The gearbox of a robot vacuum's right side brush needs a lid that also carries the motor. Origin: brush axis, on the case's rim; x points to the motor, z up.

- Case: outside radii 17.3 mm round the origin and 14 round (31.5, 0), joined by tangents; inside 1.7 smaller.
- Screw points in the case: pilots for 2.2 mm screws at (−12, 15.5) and (38, −18). Lugs for 2.6 mm screws into the chassis at (22, ±18.5) and (0, −20.5).
- Motor: stands on top at (31.5, 0), 46 g, boss 6.4 mm, M3 threads 3.5 deep at y ±8.5.
- Output shaft: acetal, 5.5 mm journal up to z 1.7, shoulder at z −0.6. It turns at 180 rpm under up to 6 N of tooth force.
- Idler: fixed 2 mm pin at (17, 0), ending at z 1.0. The gear's face is at z −0.6, with a small moulding stub 2.8 mm from the pin.

Hair and dust surround the box. Yearly need: 60,000.

One plate has to hold three axes in line, so motor seat, shaft bearing and pin seat are moulded together. PA6 lets the acetal journal run straight in a 5.7 mm hole, with no bush.

The plate is 2 mm thick and follows the case. A step of 0.4 mm drops inside the rim with 0.1 mm of play: it centres the lid and gives dust a corner to turn.

The motor's boss sits in a 6.6 mm hole. Round its two screws the step is cut away, so the heads clamp 2 mm and an M3 × 5 screw ends 3 mm deep in the motor, short of the thread's end.

The idler's pin enters a blind 2.04 mm hole with a lead-in, under 0.9 mm of closed wall. A ring groove round it clears the gear's stub. Ears carry the holes for the two closing screws and the three chassis screws.

The part in CadQuery (millimetres):

```python
"""Right brush cover. Here z counts from the ground under the robot, so the case's rim lies at z = 27.4."""

import math
import cadquery as cq

THIN = 2
MODULE = 0.5
PIN_D = 2
PIN_L = 14
BRUSH_PIN_Z = 14.4
IDLER_GATE = 2.8
PINION = (10, 0.45)
BRUSH_TRAIN = [(PINION, (48, -0.45)), (PINION, (58, -0.45))]
BRUSH_IDLER, BRUSH_MOTOR = [sum(MODULE * (a[0] + b[0]) / 2 for a, b in BRUSH_TRAIN[n:]) for n in (1, 0)]
MOTOR_SCREW = 8.5
MOTOR_SEAT = 2
MOTOR_BOSS = 6.4
DRIVE_RIM = 27.4
DRIVE_R = 17.3
DRIVE_END_R = 14
DRIVE_EARS = [(22, 18.5), (22, -18.5), (0, -20.5)]
DRIVE_SHAFT = 7
DRIVE_SCREWS = {(-12, 15.5): (-10.5, 13.5), (38, -18): (36.5, -13.5)}  # the cover's screws, each with the root of its ear
DRIVE_TOP = DRIVE_RIM + THIN


def polar(r, angle):
    return (r * math.cos(math.radians(angle)), r * math.sin(math.radians(angle)))


def slot(a, b, w):
    angle = math.degrees(math.atan2(b[1] - a[1], b[0] - a[0]))
    return (
        cq.Workplane("XY", origin=((a[0] + b[0]) / 2, (a[1] + b[1]) / 2, DRIVE_RIM))
        .slot2D(math.dist(a, b) + w, w, angle)
        .extrude(THIN)
    )


def drive_plan(z, inset=0):
    lean = math.degrees(math.acos((DRIVE_R - DRIVE_END_R) / BRUSH_MOTOR))
    big, small = DRIVE_R - inset, DRIVE_END_R - inset
    end = [(BRUSH_MOTOR + x, y) for x, y in (polar(small, -lean), (small, 0), polar(small, lean))]
    return (
        cq.Workplane("XY", origin=(0, 0, z))
        .moveTo(*polar(big, lean))
        .threePointArc((-big, 0), polar(big, -lean))
        .lineTo(*end[0])
        .threePointArc(end[1], end[2])
        .close()
    )


def pin_hole(d, place, mouth, floor, lead):
    """Seat for a gear pin, with a lead-in."""
    return (
        cq.Workplane("XZ", origin=(*place, 0))
        .polyline([(0, mouth), (d / 2 + lead, mouth), (d / 2, mouth + math.copysign(lead, floor - mouth)), (d / 2, floor), (0, floor)])
        .close()
        .revolve(360, (0, 0, 0), (0, 1, 0))
    )


face = DRIVE_RIM - 0.4
motor_screws = [(BRUSH_MOTOR, MOTOR_SCREW), (BRUSH_MOTOR, -MOTOR_SCREW)]

cover = drive_plan(DRIVE_RIM).extrude(THIN)
for x, y in DRIVE_EARS:
    cover = cover.union(slot((x, y), (x, 0.85 * y), 6.4))
cover = cover.union(cq.Workplane("XY", origin=(0, 0, DRIVE_RIM)).pushPoints(list(DRIVE_SCREWS)).circle(5.4 / 2).extrude(THIN))
for screw, root in DRIVE_SCREWS.items():
    cover = cover.union(slot(screw, root, THIN))
cover = cover.union(drive_plan(face, 1.8).extrude(DRIVE_RIM - face))  # laps into the case

cover = (
    cover.copyWorkplane(cq.Workplane("XY", origin=(0, 0, face)))
    .pushPoints([(0, 0)]).circle((DRIVE_SHAFT - 1.3) / 2).cutThruAll()
    .pushPoints([(BRUSH_MOTOR, 0)]).circle((MOTOR_BOSS + 0.2) / 2).cutThruAll()
    .pushPoints(motor_screws).circle(3.3 / 2).cutThruAll()
    .pushPoints(DRIVE_EARS).circle(3 / 2).cutThruAll()
    .pushPoints(list(DRIVE_SCREWS)).circle(2.5 / 2).cutThruAll()
    .pushPoints(motor_screws).circle(6 / 2).cutBlind(DRIVE_TOP - MOTOR_SEAT - face)
)

# A groove in the cover, where the stub of a gear's gate runs free.
groove = (
    cq.Workplane("XY", origin=(BRUSH_IDLER, 0, face))
    .circle(IDLER_GATE + 0.9)
    .circle(IDLER_GATE - 0.8)
    .extrude(DRIVE_RIM - face)
)
cover = cover.cut(groove)
cover = cover.cut(pin_hole(PIN_D + 0.04, (BRUSH_IDLER, 0), face, BRUSH_PIN_Z + PIN_L + 0.1, 0.4))

result = cover
```
